One of two inner uprights in a TV cabinet. Its right face shows in an open bay; its left face is hidden behind a door.

- Datum: base's top face for heights, the upright's front edge for depths.
- It stands on a 15 mm floor. Screws 70 mm long come up through base (22) and floor at depths 85 and 290, dowels at 117 and 226.
- Top board at height 474: connector bolts at depths 85 and 290, heads 34 mm down; dowels at 117 and 226.
- Front frame: bolts at heights 88 and 376, dowel at 232.
- Right: a fixed 15 mm shelf centred at height 220, with end pilots at depths 85 and 290 and dowel holes at 117 and 226.
- Left: a movable shelf on 5 mm pins.
- 3 mm back at depth 375, screwed at heights 72, 182, 292 and 402.
- Load: 300 N down, about half of it passed to the back.
- Yearly need: 400.

The open bay must show no fixings, so everything that needs access goes in from the left face: four cam pockets, the countersunk holes for the two shelf screws and six pin holes at three heights. On the right face only two blind dowel holes and the ends of the two screw holes open, and the shelf covers them all.

15 mm MDF, sawn to 375 x 459 and painted, is enough. The 12 mm deep cam pockets leave 3 mm towards the bay, and the 8 mm bolt bores sit in the middle of the edges.

The long screws have 33 mm left after base and floor, so their 3.6 mm pilots are 34 deep. Four 2.5 mm pilots in the rear edge hand load to the back, at about 150/4 ≈ 38 N per screw.

The part in OpenSCAD (millimetres):

```openscad
// Left partition.

$fn = 96;

DEPTH = 450;
// top and base; face frame and doors; back and door panels
SLAB = 22;
FRAME = 18;
SHEET = 3;
BOARD = 15;
CLEAR_H = 474;
FRAME_Y = 45;
CARCASS_Y = FRAME_Y + FRAME;
BACK_Y = DEPTH - 12;  // top and base run on past the back and its screw heads
CARCASS_D = BACK_Y - CARCASS_Y;
SHELF_Z = 220;
PITCH = 32;
SETBACK = 37;
FIX_IN = 85;
FIX_Y = [FIX_IN, CARCASS_D - FIX_IN];
DOWEL_Y = [FIX_IN + PITCH, CARCASS_D - FIX_IN - 2 * PITCH];  // uneven, so that a board fits one way only
PIN_Y = [SETBACK, CARCASS_D - SETBACK];
PIN_Z = [SHELF_Z - PITCH, SHELF_Z, SHELF_Z + PITCH];
FRONT_CAM_Z = [88, 376];
FRONT_DOWEL_Z = 232;
DOWEL_D = 6;
DOWEL_L = 30;
DOWEL_IN = 10;  // DOWEL_IN goes into a face, the rest into an edge
CAM_D = 15;
CAM_DEPTH = 12;
CAM_IN = 34;  // standard pocket of a 15 mm cam
BOLT_BORE = 8;
PIN_D = 5;
PIN_IN = 8;
SCREW_HEAD_D = 8;
SCREW_CLEAR = 5.5;
SCREW_PILOT = 3.6;
LONG_SCREW_L = 70;
BACK_SCREW_L = 25;
BACK_PILOT = 2.5;
BACK_SCREW_Z = [72 : 110 : CLEAR_H - 1];

hidden = -BOARD / 2;
edge_dowel_depth = DOWEL_L - DOWEL_IN + 1;
eps = 0.01;

// Faces of the board, each with z pointing into the wood
module hidden_face(y, z) translate([hidden, y, z]) rotate([0, 90, 0]) children();
module shown_face(y, z) translate([-hidden, y, z]) rotate([0, -90, 0]) children();
module sole(y) translate([0, y, BOARD]) children();
module top(y) translate([0, y, CLEAR_H]) rotate([180, 0, 0]) children();
module front(z) translate([0, 0, z]) rotate([-90, 0, 0]) children();
module back(z) translate([0, CARCASS_D, z]) rotate([90, 0, 0]) children();

module bore(d, depth) {
    translate([0, 0, -eps]) cylinder(d = d, h = depth + eps);
}

// 90 degree countersink with a clearance hole through the board
module csk_hole(d, head_d) {
    bore(d, BOARD + eps);
    translate([0, 0, -eps])
        cylinder(r1 = head_d / 2 + eps, r2 = 0, h = head_d / 2 + eps);
}

// Cams and their bolts
module cams() {
    for (y = FIX_Y) {
        hidden_face(y, CLEAR_H - CAM_IN) bore(CAM_D, CAM_DEPTH);
        top(y) bore(BOLT_BORE, CAM_IN - 2);
    }
    for (z = FRONT_CAM_Z) {
        hidden_face(CAM_IN, z) bore(CAM_D, CAM_DEPTH);
        front(z) bore(BOLT_BORE, CAM_IN - 2);
    }
}

// Dowels in the edges
module edge_dowels() {
    for (y = DOWEL_Y) {
        sole(y) bore(DOWEL_D, edge_dowel_depth);
        top(y) bore(DOWEL_D, edge_dowel_depth);
    }
    front(FRONT_DOWEL_Z) bore(DOWEL_D, edge_dowel_depth);
}

// Screw pilots in the sole, shelf pins, back pilots
module pilots_and_pins() {
    for (y = FIX_Y)
        sole(y) bore(SCREW_PILOT, LONG_SCREW_L - SLAB - BOARD + 1);
    for (y = PIN_Y, z = PIN_Z)
        hidden_face(y, z) bore(PIN_D, PIN_IN + 1);
    for (z = BACK_SCREW_Z)
        back(z) bore(BACK_PILOT, BACK_SCREW_L - SHEET + 1);
}

// Fixed shelf: dowels from the shown face, screws from the hidden one
module fixed_shelf() {
    for (y = DOWEL_Y)
        shown_face(y, SHELF_Z) bore(DOWEL_D, DOWEL_IN + 0.5);
    for (y = FIX_Y)
        hidden_face(y, SHELF_Z) csk_hole(SCREW_CLEAR, SCREW_HEAD_D + 0.2);
}

difference() {
    translate([hidden, 0, BOARD]) cube([BOARD, CARCASS_D, CLEAR_H - BOARD]);
    cams();
    edge_dowels();
    pilots_and_pins();
    fixed_shelf();
}
```
